Each survey vehicle drops two 30 kg steel weights to change its buoyancy. Design the sleeve that guides one; four a year. Datum: the underside of the shelf it hangs from, on the weight's axis. The shelf is 10 mm titanium with two 5.5 mm holes at radius 77 mm, opposite each other.

The weight's top is 4 mm down. It is 140 mm across to a shoulder at 116 mm, then 150 mm across to its foot at 238 mm. It must not rise past its place, and must fall freely whenever it is let go. The belly cover's inside lies about 245 mm down, but 242 mm at the aft sleeve's aft edge. The next sleeve's axis is 168 mm away, and a battery case stands 86 mm off on the other side; the rail under that case, 115 to 125 mm down, comes to 83 mm.

When the ship rolls, the weight can push sideways with 590 N, about 130 mm down. It stays in sea water.

Rust or a dent here could hold back a weight that must fall, so the sleeve is grade 2 titanium, turned and bored from hollow bar. It is 165 mm outside at the top, which leaves 3 mm to the next sleeve, and 240 mm long, ending 5 mm above the belly cover, or 2 mm at the aft sleeve's aft edge. At 165 mm all the way down it would leave only 0.5 mm to the battery's rail, and a welded frame can be further out than that. So the outside is turned down to 161 mm from 105 mm down to the foot, which leaves 2.5 mm to the rail and still 4.5 mm of wall.

The bore follows the weight with 1 mm of play all round: 142 mm at the top and 152 mm from 116 mm down. The step meets the weight's shoulder and stops it from rising. Everything below the step is wider, so nothing catches on the way out, and the mouth is chamfered.

The step also leaves wall where it is needed. It is 11.5 mm thick at the top, enough for two M5 threads at radius 77 mm, and 4.5 mm below the step. The sideways push tips the sleeve with 77 N m; about its 82.5 mm rim that is at most some 560 N on a screw, in the worst direction.

The model, in FreeCAD:

```python
"""Canister. z runs up; the underside of the shelf, the brief's datum, is at z = 690."""

import math
import FreeCAD as App
import Part
from FreeCAD import Vector

RELEASE_SHELF = (1775, 2105, 690)
CANISTER_R = 82.5
CANISTER_FOOT = 450
CANISTER_SLIM_R = 80.5  # turned down to clear the battery's rail
CANISTER_SLIM_TOP = 585
CANISTER_SCREW_R = 77
WEIGHT_R = 75
WEIGHT_SHOULDER = 574
WEIGHT_NECK_R = 70
UP = Vector(0, 0, 1)


def polar(r, angle):
    return r * math.cos(math.radians(angle)), r * math.sin(math.radians(angle))


def circle_of(r, z, count, start=0):
    return [Vector(*polar(r, start + 360 * k / count), z) for k in range(count)]


def holes(places, d, depth):
    """Holes that go down from each place."""
    return [Part.makeCylinder(d / 2, depth, p, -UP) for p in places]


def profile(*points):
    """The half section (r, z) of a turned piece."""
    outline = [Vector(r, 0, z) for r, z in points]
    return Part.Face(Part.makePolygon(outline + outline[:1]))


SHELF_Z = RELEASE_SHELF[2]

canister = profile(
    (WEIGHT_R + 2, CANISTER_FOOT),
    (CANISTER_SLIM_R, CANISTER_FOOT),
    (CANISTER_SLIM_R, CANISTER_SLIM_TOP),
    (CANISTER_R, CANISTER_SLIM_TOP),
    (CANISTER_R, SHELF_Z),
    (WEIGHT_NECK_R + 1, SHELF_Z),
    (WEIGHT_NECK_R + 1, WEIGHT_SHOULDER + 1),
    (WEIGHT_NECK_R + 2, WEIGHT_SHOULDER),
    (WEIGHT_R + 1, WEIGHT_SHOULDER),
    (WEIGHT_R + 1, CANISTER_FOOT + 1),
).revolve(Vector(0, 0, 0), UP, 360)
canister = canister.cut(holes(circle_of(CANISTER_SCREW_R, SHELF_Z, 2, 30), 5, 12))

result = canister
Part.show(result)
```
